- One sheet of a servo motor's stator stack, 45 mm long in all.
- Datum: motor axis.
- Outside: shrunk into an aluminium tube bored 89.965 to 90.000 mm; it must be at least 0.065 mm tight.
- Inside: a ten-pole magnet rotor, 49 mm across, turning at up to 5000 rpm.
- Twelve coils, one to a tooth, 52 turns of 0.8 mm wire, wound in place through the bore. Insulation is 0.25 mm thick.
- A 3 × 3 mm key, pressed into the stack, turns it to its angle and reaches 46.2 mm from the axis.
- The stack passes 9.54 N m to the tube.
- Field frequency: 250 Hz at 3000 rpm, 417 Hz at most.
- Sheets must be insulated from each other.
- 1.8 million a year.

At 1.8 million sheets a year a progressive die is the obvious tool, and it fixes the sheet as one flat outline. I take M400-50A at 0.5 mm: 90 sheets make the stack, where 0.35 mm would need 129 strokes. A phosphate film insulates them.

The bore is 50 mm, for a 0.5 mm gap to the rotor. Outside, the band is 90.065 to 90.160 mm, which gives the grip asked for in the largest tube.

Teeth are 7 mm wide with parallel sides, so a coil can be wound straight onto them. Their shoes leave a 2.4 mm slot mouth for needle and wire. Behind the slots the ring is 3.6 mm at its thinnest.

The key's notch is 2.97 mm wide for a press fit and 1.8 mm deep. It lies behind a tooth, where the ring is backed by the tooth's own steel.

The model, in FreeCAD:

```python
"""Lamination."""

import math

import FreeCAD as App
import Part
from FreeCAD import Vector

STATOR_SEAT = 90
TEETH = 12
SHEET_T = 0.5
STATOR_D, STATOR_BORE = STATOR_SEAT + 0.09, 50  # shrunk into an M7 seat, it grips at rated load; the key and a snap ring in the tube hold it beyond that
TOOTH_W, SHOE_BACK, SLOT_FLOOR, SLOT_MOUTH = 7, 26.5, 40, 2.4
STATOR_KEY_W = 3
STATOR_KEY_FLOOR = 43.2
STATOR_NOTCH_W = STATOR_KEY_W - 0.03


def polar(radius, angle):
    return radius * math.cos(math.radians(angle)), radius * math.sin(math.radians(angle))


def across_slot(points):
    """The same points on the next tooth's side of the slot, in reverse order."""
    c, s = polar(1, 360 / TEETH)
    return [(x * c + y * s, x * s - y * c) for x, y in reversed(points)]


def slot_middle(x):
    return x, x * math.tan(math.radians(180 / TEETH))


def slot_outline():
    """One slot of the stator, between the teeth at 0 and 30 degrees, from its mouth round to its mouth."""
    mouth = [(x, slot_middle(x)[1] - SLOT_MOUTH / 2 / math.cos(math.radians(180 / TEETH))) for x in (STATOR_BORE / 2 - 2.5, SHOE_BACK)]
    side = [*mouth, (SHOE_BACK, TOOTH_W / 2), (SLOT_FLOOR, TOOTH_W / 2)]
    return [*side, slot_middle(SLOT_FLOOR), *across_slot(side)]


# The bore's seam lies in a slot, so that every tooth keeps a whole face
bore = Part.makeCylinder(STATOR_BORE / 2, SHEET_T).rotated(Vector(0, 0, 0), Vector(0, 0, 1), 180 / TEETH)
sheet = Part.makeCylinder(STATOR_D / 2, SHEET_T).cut(bore)

points = [Vector(x, y, 0) for x, y in slot_outline()]
slot = Part.Face(Part.makePolygon(points + points[:1])).extrude(Vector(0, 0, SHEET_T))
slots = [slot.rotated(Vector(0, 0, 0), Vector(0, 0, 1), i * 360 / TEETH) for i in range(TEETH)]

# Lines the sheets up, and takes the stator's key
notch = Part.makeBox(STATOR_KEY_W, STATOR_NOTCH_W, SHEET_T, Vector(STATOR_KEY_FLOOR, -STATOR_NOTCH_W / 2, 0))

result = sheet.cut(slots + [notch]).removeSplitter()
Part.show(result)
```
